In a micro servo, a hardened 1.5 mm pin stands upright in a glass-filled nylon deck and carries two gears. The plastic alone would let it lean, so its foot needs a holder that grips it without glue.

Measure from the deck's top face, on the pin's axis. A motor's face lies 1.2 mm below and must not be touched; the motor's pocket reaches under part of the holder, and leaves the deck 1 mm thick there. The edge of a ball bearing's seat is 2.65 mm to one side, and at least 0.7 mm of plastic should stay between. The lower gear turns at up to 3,700 rpm directly above; it must run on the holder and stay clear of the plastic.

At stall the pin's foot pushes sideways with up to 150 N. Conditions are dry and greased. 30,000 a year.

What matters is a tight grip on a small pin and enough area in the plastic. A turned brass sleeve gives both. Brass cuts cleanly, reams to size and makes a fair running face for a greased steel gear.

The bore is 1.49 mm, so the 1.5 mm pin is 0.01 mm tight. A lead-in at the top guides the pin as it is pressed down.

The outside is 3.8 mm, which leaves 2.65 − 1.9 = 0.75 mm of plastic to the bearing's seat. The length is 1.2 mm: 0.1 mm stands above the deck to carry the gear, and 1.1 mm reaches down from there, ending 0.1 mm short of the motor. Over the motor's pocket the last 0.1 mm, which is only the chamfer, stands out of the plastic. Between the chamfers 0.9 mm bears, so the plastic sees up to 150 / (3.8 × 0.9) = 44 MPa. The outside is knurled and 0.025 mm oversize, to hold in the nylon.

The part in CadQuery (millimetres):

```python
"""Deck bush. The origin is on the pin's axis in the bush's underside, 1.1 mm below the deck's top face; Z points up."""

import cadquery as cq

MID_PIN = (1.5, 11.5)
PIN_PRESS = 0.01
DECK_BUSH = (3.8, 1.2)
BUSH_EDGE = 0.1
BUSH_PRESS = 0.025
JOURNAL_EDGE = 0.15


def bush(bore, outside, length):
    """Its outside is knurled, and drawn plain; the bore has its lead-in at the top."""
    return (
        cq.Workplane("XY")
        .circle((outside + BUSH_PRESS) / 2)
        .extrude(length)
        .edges("%CIRCLE")
        .chamfer(BUSH_EDGE)
        .faces(">Z")
        .workplane()
        .cskHole(bore, bore + 2 * JOURNAL_EDGE, 90)
    )


result = bush(MID_PIN[0] - PIN_PRESS, *DECK_BUSH)
```
